Design the shaft of a small stepper's rotor. It also drives the first gear stage. Positions run forward from the rear face of the motor's can.
- Two oil-filled sintered bushes, 2 mm bore: −1.6 to 0.4 and 7.1 to 9.1 mm.
- Magnet sleeve: bore 2 mm, gripping from 3.4 to 6.9 mm; must not slip.
- Sun gear: bore 1.5 mm, from 9.8 to 11.3 mm, put on last from the front; must not slip.
- First planet carrier: turns more slowly, has a 1.5 mm hole from 11.4 to 13 mm, and needs loose centring.
- Torque up to 6.6 mN m; 1,800 rpm for long periods.
- 200,000 a year, in air that may be damp.

Both bushes have a 2 mm bore, so the shaft keeps one main diameter and steps down only at the front. It is cropped from 420 stainless wire, its nose extruded, then knurled, hardened and ground. Hard steel suits the sintered bushes, and stainless needs no plating on the running faces.

- **Journals:** 1.97 mm, for 0.03 mm of play.
- **Sleeve seat:** a knurl 2.1 mm across from 3.6 to 6.7 mm bites into the 2 mm bore. It lies between the bushes, so it never has to pass one.
- **Sun seat:** a knurl 1.6 mm across in the 1.5 mm bore. The shoulder at 9.8 mm stops the gear.
- **Carrier pin:** 1.3 mm across and ending at 12.2 mm, so it enters the carrier by 0.8 mm. The 0.1 mm of play a side lets the carrier settle on its planets.

Torque is no limit: 6.6 N mm on a 1.5 mm section gives 10 MPa in shear.

CAD program (OpenSCAD, mm):

```openscad
// Rotor shaft.

$fn = 96;

SHEET = 0.5;
CAP_BOSS_HEIGHT = 2;
YOKE_T = 0.7;
BOBBIN_WALL = 0.6;
COIL_WIDTH = 1.5;
PHASE_LENGTH = COIL_WIDTH + 2 * (BOBBIN_WALL + YOKE_T);
STATOR_START = SHEET;
STATOR_MIDDLE = STATOR_START + PHASE_LENGTH;
STATOR_END = STATOR_MIDDLE + PHASE_LENGTH;
SHAFT_D = 2;
RUNNING = 0.03;  // comes off each journal
KNURL = 0.1;  // a knurl stands so much over its hole
SLEEVE_END = 6.9;
SPRING_POCKET_END = 3.4;
SLEEVE_KNURL = [SPRING_POCKET_END + 0.2, SLEEVE_END - 0.2];
FACE = 1.7;
FLOAT = 0.1;
CARRIER_T = 0.8;
CENTRE_HOLE = 1.5;
CENTRE_PIN = 1.3;
PLATE_T = 0.8;
GEAR_FLOOR = STATOR_END + PLATE_T;
PLANET_Z = GEAR_FLOOR + FLOAT;
CARRIER_Z = PLANET_Z + FACE + FLOAT;
ROTOR_FLOAT = 0.3;  // behind the first sun: the rotor gives way on its spring, so no thrust from the output passes through the suns
SUN_Z = GEAR_FLOOR + ROTOR_FLOAT;
SUN_FACE = PLANET_Z + FACE - SUN_Z;

// A half section, as [radius, z].
module turned(corners) {
    rotate_extrude() polygon(corners);
}

// Rear journal, knurl for the sleeve, front journal, knurl for the sun, and the pin that centres the first carrier.
module rotor_shaft() {
    journal = (SHAFT_D - RUNNING) / 2;
    knurl = (SHAFT_D + KNURL) / 2;
    seat = (CENTRE_HOLE + KNURL) / 2;
    pin = CENTRE_PIN / 2;
    rear = -CAP_BOSS_HEIGHT;
    front = CARRIER_Z + CARRIER_T;
    sun_end = SUN_Z + SUN_FACE;
    start = SLEEVE_KNURL[0];
    end = SLEEVE_KNURL[1];
    turned([
        [0, rear], [journal - 0.3, rear], [journal, rear + 0.3],
        [journal, start], [knurl, start], [knurl, end], [journal, end],
        [journal, SUN_Z], [seat, SUN_Z], [seat, sun_end],
        [pin, sun_end], [pin, front - 0.2], [pin - 0.2, front], [0, front]
    ]);
}

rotor_shaft();
```
